Please design the upright of a sculpture lift; two stand side by side, 500 mm between centres, and we need six a year. Heights count from its lower end.

- Front: a size 35 rail, 34 mm wide, from 255 to 1,585, with M8 screws every 100 mm from 270. It needs a straight edge to lie against. A lift stop ends at 224, with a 10 mm dowel at 182 and two M8 at 212, 26 apart.
- Both sides: bracing plates and cleats, M8 at 50 mm pitch from 25, in rows 60 apart. The cleat at the top has a tongue 21.8 wide and 5 high.
- Back: cross ties at 600, 950 and 1,450, each with a central dowel and four M8 on 50 × 60.
- Bottom: a foot plate with two M8, 44 apart. Top at 1,600.

The sculpture bends each upright with 408 N m, up to 1,284 mm high. A jam on the lift stop pulls along it with 17 kN, 70 mm in front of the upright's face. Dry room.

Tilt decides here, not strength: 17 kN on about 3,400 mm² of net section is only 5 MPa. The jam pulls 70 + 55 = 125 mm in front of the beam's middle, which adds 17,000 × 125 × 55 / (6.4 × 10⁶) = 18 MPa of bending in the drilled section, and the sculpture adds 4 MPa. Even summed, that is 27 MPa, and S355 yields at 355 MPa.

I take S355 hollow section, 120 × 120 × 16, and mill it to 110 mm square. The wall is then 11 mm and the second moment about 7.2 × 10⁶ mm⁴. The tilt at 1,284 mm is 408,000 × 1,284 / (206,000 × 7.2 × 10⁶) = 0.35 mm per metre, before the bracing plates help.

The 5 mm of stock on the front leaves room for a shoulder 6 wide and 3 high, milled in one pass with the rail's seat, so the rail is straight when pushed against it. A groove 22 wide and 6 deep runs down each side for the tongue and leaves 5 mm of wall.

The 11 mm wall holds M8 threads directly, so no nuts are needed inside the closed section. Dowel holes for ties and stop are reamed tight to keep their pins. A plug welded into the lower end takes the foot's screws. The beam is phosphated.

CAD program (CadQuery, mm):

```python
"""Column beam, drawn lying down: x is the height from its lower end, and +z points out of its front."""

import cadquery as cq

BOTH = (-1, 1)
DOWEL_D = 10
DOWEL_GRIP = 0.04
PLATE = 10
BAR = 20
BEAM = 110
HALF = BEAM / 2
BEAM_STOCK, BEAM_STOCK_WALL, BEAM_STOCK_R = 120, 16, 24  # hot-finished hollow section EN 10210
BEAM_BORE = BEAM_STOCK - 2 * BEAM_STOCK_WALL
BEAM_WALL = (BEAM - BEAM_BORE) / 2
GROOVE_W = 22
GROOVE_DEPTH = 6
PITCH, ROW = 50, 30  # M8 holes along a face, and to each side of its middle
RAIL_W = 34
RAIL_PITCH = 100
RAIL_SHOULDER_W, RAIL_SHOULDER_H = 6, 3  # milled with the seat; the rail is pushed against it
BLOCK_H = 55
STOP_SCREWS = 26
HOLDER_SCREW, HOLDER_DOWEL = 12, 42  # below the upper end of the lift stop
LIFT_STOP_Z = 869
FOOT_H = 25
BASE_TOP = FOOT_H + BEAM
ARM_TOP = BASE_TOP + BLOCK_H + BAR + BEAM
BED_TOP = ARM_TOP + BAR + BEAM
SADDLE_TOP = BED_TOP + BLOCK_H + BAR + BEAM
COLUMN_L = 1600
COLUMN_Z = SADDLE_TOP + PLATE
COLUMN_TIES_Z = (1245, 1595, 2095)
Z_RAIL = (900, 2230)


def grid(length):
    return range(PITCH // 2, length, PITCH)


def rail_holes(rail):
    count = (rail[1] - rail[0] - 30) // RAIL_PITCH + 1
    return [sum(rail) / 2 + (k - (count - 1) / 2) * RAIL_PITCH for k in range(count)]


def rows(places):
    return [(x, r * ROW) for x in places for r in BOTH]


def wall_holes(body, plane, side, points, d=8):
    """Holes through one wall, from the face that lies HALF to the given side of the plane."""
    holes = (
        cq.Workplane(plane)
        .workplane(offset=side * HALF)
        .pushPoints(points)
        .circle(d / 2)
        .extrude(-side * (BEAM_WALL + 1))
    )
    return body.cut(holes)


def wall_dowels(body, side, points):
    """Dowel holes, tight in the piece that keeps the pin. The fitter reams each pair in line; here each is reamed alone"""
    return wall_holes(body, "XY", side, points, DOWEL_D - DOWEL_GRIP)


def beam(length):
    """The frame beam along x, with a groove and two rows of M8 holes in each side."""
    bore = (
        cq.Workplane("YZ")
        .rect(BEAM_BORE, BEAM_BORE)
        .extrude(length)
        .edges("|X")
        .fillet(BEAM_STOCK_R - BEAM_STOCK_WALL)
    )
    grooves = (
        cq.Workplane("YZ")
        .pushPoints([(-HALF, 0), (HALF, 0)])
        .rect(2 * GROOVE_DEPTH, GROOVE_W)
        .extrude(length)
    )
    body = (
        cq.Workplane("YZ")
        .rect(BEAM_STOCK, BEAM_STOCK)
        .extrude(length)
        .edges("|X")
        .fillet(BEAM_STOCK_R)
        .intersect(cq.Workplane("YZ").rect(BEAM, BEAM).extrude(length))
        .cut(bore)
        .cut(grooves)
    )
    for side in BOTH:
        body = wall_holes(body, "XZ", side, rows(grid(length)))
    return body


def rail_seat(body, rail, start):
    shoulder = cq.Workplane("XY").box(
        rail[1] - rail[0], RAIL_SHOULDER_W, RAIL_SHOULDER_H, centered=False
    ).translate((rail[0] - start, RAIL_W / 2, HALF))
    return wall_holes(body.union(shoulder), "XY", 1, [(x - start, 0) for x in rail_holes(rail)])


stop = LIFT_STOP_Z - COLUMN_Z

column = beam(COLUMN_L)
column = rail_seat(column, Z_RAIL, COLUMN_Z)
column = wall_holes(column, "XY", 1, rows([x for x in grid(COLUMN_L) if Z_RAIL[0] < COLUMN_Z + x < Z_RAIL[1]]))
column = wall_holes(column, "XY", -1, rows([z + s * PITCH / 2 - COLUMN_Z for z in COLUMN_TIES_Z for s in BOTH]))
column = wall_dowels(column, -1, [(z - COLUMN_Z, 0) for z in COLUMN_TIES_Z])
column = wall_holes(column, "XY", 1, [(stop - HOLDER_SCREW, s * STOP_SCREWS / 2) for s in BOTH])
column = wall_dowels(column, 1, [(stop - HOLDER_DOWEL, 0)])

result = column
```
